Your part is the drive gear of a small oil pump, together with its shaft. Measure from the front face of the pump case, z=0.

The case is 8 mm thick, with a pocket of 18.12 mm diameter. The mating gear has module 1 and 16 teeth, 16 mm away. Bushes with a 6.02 mm bore lie at z=−6.5 to −0.5 and z=8.5 to 14.5; the front hole ends at z=−7.2. Behind the rear bush a lip seal for a 6 mm shaft lies at z=17.5 to 24.5.

A toothed wheel with a 6 mm bore drives the shaft. It sits at z=30.5 to 41.5, and its M3 set screw presses at z=38.5. Speed is 1,600 rpm in both directions, peak torque 0.8 N m, and oil pressure up to 1.75 MPa. Two a year.

Teeth, journals and seal track all have to run true to each other, so gear and shaft are one piece. It is turned from 16MnCr5, hobbed, case-hardened and ground. The hard skin serves the teeth, the bushes and the seal lip alike.

The mating gear fixes module 1 and 16 teeth, which makes the tips 18 mm across and leaves 0.06 mm to the pocket. The teeth are 7.93 mm wide in the 8 mm case, for 0.07 mm of end play.

At 5.985 mm the shaft has 0.035 mm of play in its bushes. Oil pressure on the gear, about 1.75 × 18 × 7.93 = 250 N, puts 3.5 MPa on each bush. The peak torque shears the full round with 19 MPa, and the flatted end with a little more.

The front journal is 6.6 mm long and stays clear of the hole's floor. The rear end finishes level with the wheel, with a 7 mm flat for the set screw. Fillets of 0.5 mm ease the corners beside the teeth.

CAD program (CadQuery, mm):

```python
"""Pump drive gear."""

import math
import cadquery as cq

EDGE = 0.5
CASE_T = 8
SEAL_COVER_T = 15
PUMP_MODULE = 1
PUMP_TEETH = 16
PUMP_END_PLAY = 0.07
SHAFT_D, JOURNAL_L, SHAFT_FLAT, SHAFT_OUT, SHOULDER_R = 5.985, 6.6, 2.5, 18.5, 0.5  # 6 f7
BACKLASH = 0.05


def polar(r, angle):
    return r * math.cos(math.radians(angle)), r * math.sin(math.radians(angle))


def gear_outline(module, teeth):
    """Involute teeth of 20 degrees, the first on +x."""
    pitch = module * teeth / 2
    base, root, tip = pitch * math.cos(math.radians(20)), pitch - 1.25 * module, pitch + module
    involute = lambda r: math.sqrt(r * r - base * base) / base - math.acos(base / r)
    half = lambda r: math.degrees((math.pi * module / 2 - BACKLASH) / (2 * pitch) + involute(pitch) - involute(max(r, base)))
    foot = max(base, root)
    outline = cq.Workplane("XY")
    for k in range(teeth):
        at = lambda r, side, k=k: polar(r, k * 360 / teeth + side * half(r))
        start = at(root, -1)
        outline = outline.lineTo(*start) if k else outline.moveTo(*start)
        if foot > root:
            outline = outline.lineTo(*at(foot, -1))
        outline = (
            outline.threePointArc(at((foot + tip) / 2, -1), at(tip, -1))
            .threePointArc(at(tip, 0), at(tip, 1))
            .threePointArc(at((foot + tip) / 2, 1), at(foot, 1))
        )
        if foot > root:
            outline = outline.lineTo(*at(root, 1))
    return outline.close()


PUMP_GEAR_W = CASE_T - PUMP_END_PLAY
DRIVE_SHAFT_L = PUMP_END_PLAY / 2 + SEAL_COVER_T + SHAFT_OUT
FLAT_L = 7


def pump_gear(rear):
    """A pump gear on its shaft, which stands out by rear; the teeth begin at z = 0."""
    shaft = (
        cq.Workplane("XY", origin=(0, 0, -JOURNAL_L))
        .circle(SHAFT_D / 2)
        .extrude(JOURNAL_L + PUMP_GEAR_W + rear)
        .edges("%CIRCLE")
        .chamfer(EDGE)
    )
    shoulders = cq.selectors.BoxSelector(
        (-SHAFT_D / 2, -SHAFT_D / 2, -0.1), (SHAFT_D / 2, SHAFT_D / 2, PUMP_GEAR_W + 0.1)
    )
    return (
        shaft.union(gear_outline(PUMP_MODULE, PUMP_TEETH).extrude(PUMP_GEAR_W))
        .edges("%CIRCLE")
        .edges(shoulders)
        .fillet(SHOULDER_R)
    )


# flat for the wheel's set screw
flat = (
    cq.Workplane("XY")
    .box(SHAFT_D, SHAFT_D, FLAT_L, centered=(False, True, False))
    .translate((SHAFT_FLAT, 0, PUMP_GEAR_W + DRIVE_SHAFT_L - FLAT_L))
)

result = pump_gear(DRIVE_SHAFT_L).cut(flat)
```
